Design the electronics housing on the roof of an outdoor charging station for a robot mower: it shelters a circuit board with a UWB radio, shows a lamp to the front and carries a separate cap. From the middle of the roof's front edge, y rearward and z up, the flat roof, 3 thick with corners of radius 46 in front and 5 behind, is ±118 wide in front and ±132 at y = 243, with a 150 × 170 opening centred at y = 129 and 3.9 × 13 thread-forming screws from below at (±88, 104) and (±96, 204); the board is 150 × 56, fixed on an 80 × 46 pattern centred at y = 50, with plugs on its upper face, and the lamp's lens, 82 × 5, faces forward at z = 25. The cap has four bosses, 6 across and 6 long, at (±60, 114) and (±70, 194), screwed from below with 2.9 × 9.5 thread-forming screws, as is the board; all of it stays under z = 100, in rain and sun, and 60,000 are needed a year.

Radio must pass through the walls and rain must not, so this is a plastic box open at its foot, moulded in black polycarbonate with 2.4 mm walls. It stands 45 mm high, and a 2.2 mm flange spreads it over the roof.

The board hangs from four bosses under the ceiling with its upper face 22.6 mm above the roof. That puts the lamp behind its slot and leaves 20 mm above the board for plugs. Every screw comes from below, so none pierces the outside.

The four roof screws need bosses as tall as the box. Solid, they would sink and cool slowly, so each is cored from both ends: a 13 mm pilot from below and a 5 mm hole from above, with a 2.5 mm web between them. The cap covers the upper holes. Its own bosses drop into four cups in the ceiling, which locate it before the screws go in.

The model, in FreeCAD:

```python
"""Top module. The middle of the roof's front edge lies at (0, 366, 389); y runs rearward and z up."""

import math

import FreeCAD as App
import Part
from FreeCAD import Vector

THIN = 2.4
DRAFT = 1
RIB_DRAFT = 0.6
BOSS_D = 8
SMALL_BOSS_D = 6
SMALL_CLEAR_D = 3.2
FILLED_PILOT_D, SMALL_FILLED_PILOT_D = 3.4, 2.6  # for 3.9 and 2.9 thread-forming screws in PC
HOOD_CROWN = [(118, 366, 46), (132, 609, 5)]
HOOD_TOP = 389
MODULE = [(101, 379, 32), (118, 597, 5)]
MODULE_TOP, LAMP_Z, LAMP_W, LAMP_H = 434, 414, 82, 5
MODULE_SCREWS = [(88, 470), (96, 570)]
CAP_SCREWS = [(60, 480), (70, 560)]
DOCK_PITCH = (80, 46)
DOCK_BOARD_Y = 416
DOCK_BOARD_Z = 410
BOARD_T = 1.6


def lean(height, draft=DRAFT):
    return abs(height) * math.tan(math.radians(draft))


def both(half):
    """The right half's corners or places, and their mirror images."""
    return [*half, *[(-c[0], *c[1:]) for c in reversed(half)]]


def oblong(w, l, r, x=0, y=0):
    return [(x + w / 2, y - l / 2, r), (x + w / 2, y + l / 2, r), (x - w / 2, y + l / 2, r), (x - w / 2, y - l / 2, r)]


def outline(corners, inset=0, z=0):
    """The wire through anticlockwise corners (x, y, radius), drawn in by inset."""
    points, turns = [Vector(c[0], c[1], z) for c in corners], []
    for k, p in enumerate(points):
        a = (p - points[k - 1]).normalize()
        b = (points[(k + 1) % len(points)] - p).normalize()
        left = Vector(-a.y - b.y, a.x + b.x, 0).normalize()
        cos = math.sqrt((1 + a.dot(b)) / 2)
        p, r = p + left * (inset / cos), corners[k][2] - inset
        reach = r * math.sqrt(1 - cos * cos) / cos
        turns.append((p - a * reach, p + left * (r * (1 / cos - 1)), p + b * reach))
    edges = []
    for k, (start, mid, end) in enumerate(turns):
        edges.append(Part.LineSegment(turns[k - 1][2], start).toShape())
        edges.append(Part.Arc(start, mid, end).toShape())
    return Part.Wire(edges)


def stack(corners, *levels):
    """A solid through one outline at levels (z, inset)."""
    return Part.makeLoft([outline(corners, inset, z) for z, inset in levels], True, True)


def prism(corners, z0, z1, inset=0, draft=DRAFT):
    """Narrows from z0 to z1 by its draft."""
    return stack(corners, (z0, inset), (z1, inset + lean(z1 - z0, draft)))


def cone(at, z0, z1, d, draft=RIB_DRAFT):
    """d across at z0, narrowing toward z1; a negative draft widens it."""
    return Part.makeCone(d / 2, d / 2 - lean(z1 - z0, draft), abs(z1 - z0), Vector(at[0], at[1], z0), Vector(0, 0, z1 - z0))


def pin(at, z0, z1, d):
    return Part.makeCylinder(d / 2, z1 - z0, Vector(at[0], at[1], z0))


def boss(at, tip, root, d=BOSS_D):
    return cone(at, tip, root, d, -RIB_DRAFT)


def edges_at(shape, z):
    """The edges that lie level at z."""
    return [e for e in shape.Edges if all(abs(v.Z - z) < 0.01 for v in e.Vertexes)]


def rounded(solid, radius, z):
    return solid.makeFillet(radius, edges_at(solid, z))


DOCK_HOLES = [c[:2] for c in oblong(*DOCK_PITCH, 0, 0, DOCK_BOARD_Y)]


def lamp_slot(y0=370, y1=390):
    face = Part.Face(outline(oblong(LAMP_W, LAMP_H, LAMP_H / 2 - 0.1, 0, LAMP_Z), 0, -y0))
    slot = face.extrude(Vector(0, 0, y0 - y1))
    slot.rotate(Vector(0, 0, 0), Vector(1, 0, 0), 90)
    return slot


ceiling, cup = MODULE_TOP - THIN, MODULE_TOP - 6

crown = prism(both(HOOD_CROWN), HOOD_TOP, HOOD_TOP + 2.2, 1)
shell = stack(both(MODULE), (HOOD_TOP + 1, -5), (HOOD_TOP + 4, -1.5), (HOOD_TOP + 9, -0.6), (MODULE_TOP, 0))
module = crown.fuse(shell).removeSplitter()

# the hollow corner where the walls rise from the crown
top = next(f for f in module.Faces if abs(f.CenterOfMass.z - HOOD_TOP - 2.2) < 0.01)
module = module.makeFillet(THIN / 2, [e for w in top.Wires if not w.isSame(top.OuterWire) for e in w.Edges])

cavity = stack(both(MODULE), (HOOD_TOP - 1, -2), (HOOD_TOP + 3, 1), (HOOD_TOP + 9, THIN - 0.6), (ceiling, THIN))
module = module.cut(rounded(cavity, THIN / 2, ceiling))

# bosses, and the cups that take the cap's
bosses = [boss(p, HOOD_TOP, ceiling + 1) for p in both(MODULE_SCREWS)]
bosses += [boss(p, DOCK_BOARD_Z + BOARD_T, ceiling + 1, SMALL_BOSS_D) for p in DOCK_HOLES]
bosses += [boss(p, cup - THIN, ceiling + 1, 12) for p in both(CAP_SCREWS)]
module = module.multiFuse(bosses).removeSplitter()

holes = []
for p in both(MODULE_SCREWS):
    holes.append(cone(p, HOOD_TOP - 1, HOOD_TOP + 13, FILLED_PILOT_D))
    holes.append(cone(p, MODULE_TOP + 1, HOOD_TOP + 15.5, 5))
holes += [cone(p, DOCK_BOARD_Z, ceiling, SMALL_FILLED_PILOT_D + 0.05) for p in DOCK_HOLES]
module = module.cut(holes)

module = module.cut([boss(p, cup, MODULE_TOP + 1, 7.5) for p in both(CAP_SCREWS)])
module = module.cut([pin(p, 420, 430, SMALL_CLEAR_D) for p in both(CAP_SCREWS)])
module = module.cut(lamp_slot())

result = module
Part.show(result)
```
